Clean air from a robot vacuum's blower has to leave through slots in its bottom cover. This part leads it there. Origin: the centre of the blower's outlet in plan, with z = 0 on the cover's inner face.

- Outlet: faces down at z = 10.5, 24 x 14 mm outside and 21 x 11 mm inside (x by y).
- Slots: four, each 24 mm long in x and spanning y 3.0 to 9.4, starting at x = -8.2, 17.8, 43.8 and 69.8.
- Locating ribs on the cover, 1.5 mm high: a corner whose outer faces are at x = -11.6 and y = -6.9, and an end rib with its outer face at x = 95.2, from y = 2.3 to 10.1.
- Room: beyond x = 14.7 stay between y = 0 and 12.2.
- The cover is PC-ABS. The joint must not leak or rattle.
- 300,000 a year.

What is needed is a roofed channel, open at the bottom, that the cover itself closes. I mould it in PC-ABS, the cover's own material, so that its rim can be welded to the cover. On a flat rim an ultrasonic weld would take only in patches and leak, so a pointed ridge 0.4 mm high and 0.5 mm wide runs along the rim's middle, all the way round, and melts into the joint. It is drawn before it melts, and so reaches 0.4 mm below z = 0.

Walls and roof are 1.5 mm. The roof's top is at z = 9, 1.5 mm below the outlet's face; its 21 x 11 mm opening matches the outlet's bore. Round that opening the box is 27.6 mm wide, so the outlet's whole edge lies over it. If two hard faces met there, tolerances would either hold the cover off or leave a slit that leaks and can rattle. So a 2 mm foam gasket, squeezed to 1.5 mm, fills the gap. It is 25 x 15 mm outside and 21 x 11 mm inside, and is stuck to the roof after welding.

From there an arm 11 mm wide outside runs over all four slots. The inner walls clear the locating ribs by 0.1 mm, which places the part before welding.

The arm is only 8 x 7.5 mm inside, 60 mm² against the outlet's 231 mm². Most air therefore leaves by the first slot, whose near edge lies under the outlet, and the others take the rest. The shape opens one way, with 0.6° of draft, and needs no slides.

CAD program (FreeCAD, mm):

```python
"""Exhaust duct, drawn in the robot's coordinates: the brief's origin is at (-91.8, -68, 12.5) here."""

import math

import FreeCAD as App
import Part
from FreeCAD import Vector

DRAFT = 0.6
FLOOR_Z = 12.5
EXHAUST_Y, EXHAUST_X, EXHAUST_Z = (-67.3, -56.3), (-103, 5), 23
EXHAUST_TOP = EXHAUST_Z - 1.5  # a 2 mm foam gasket is squeezed between the roof and the blower's outlet
BLOWER_X = (-103.8, -79.8)


def exhaust_plan(g, z):
    """The duct's corners at height z, moved outwards by g."""
    (x0, x1), (y0, y1) = EXHAUST_X, EXHAUST_Y
    left, right = BLOWER_X[0] - 1.2 - g, BLOWER_X[1] + 2.4 + g
    corners = [(left, -76.5 - g), (right, -76.5 - g), (right, y0 - g), (x1 + g, y0 - g), (x1 + g, y1 + g), (x0 - g, y1 + g), (x0 - g, -59.5 + g), (left, -59.5 + g)]
    return [Vector(x, y, z) for x, y in corners]


def drafted(g, start, end, draft=DRAFT):
    """The plan drawn from start to end; with a positive draft it narrows on the way."""
    inset = abs(end - start) * math.tan(math.radians(draft))
    a, b = exhaust_plan(g, start), exhaust_plan(g - inset, end)
    loops = [a, b]
    for k in range(len(a)):
        after = (k + 1) % len(a)
        loops.append([a[k], a[after], b[after], b[k]])
    faces = [Part.Face(Part.makePolygon(loop + loop[:1])) for loop in loops]
    return Part.Solid(Part.Shell(faces))


def make_exhaust_duct():
    """Leads the blower's air to the slots in the bottom cover."""
    duct = drafted(0, FLOOR_Z, EXHAUST_TOP)
    duct = duct.cut(drafted(-1.5, FLOOR_Z, EXHAUST_TOP - 1.5))

    inlet = Part.makeBox(BLOWER_X[1] - BLOWER_X[0] - 3, 11, 2, Vector(BLOWER_X[0] + 1.5, -73.5, EXHAUST_TOP - 2))
    inlet = inlet.makeFillet(1, [e for e in inlet.Edges if e.BoundBox.ZLength > 1])
    duct = duct.cut(inlet)

    # the ridge under the rim is the ultrasonic weld's energy director, drawn before it melts
    ridge = drafted(-0.5, FLOOR_Z, FLOOR_Z - 0.4, 30).cut(drafted(-1, FLOOR_Z, FLOOR_Z - 0.4, -30))
    return duct.fuse(ridge).removeSplitter()


result = make_exhaust_duct()
Part.show(result)
```
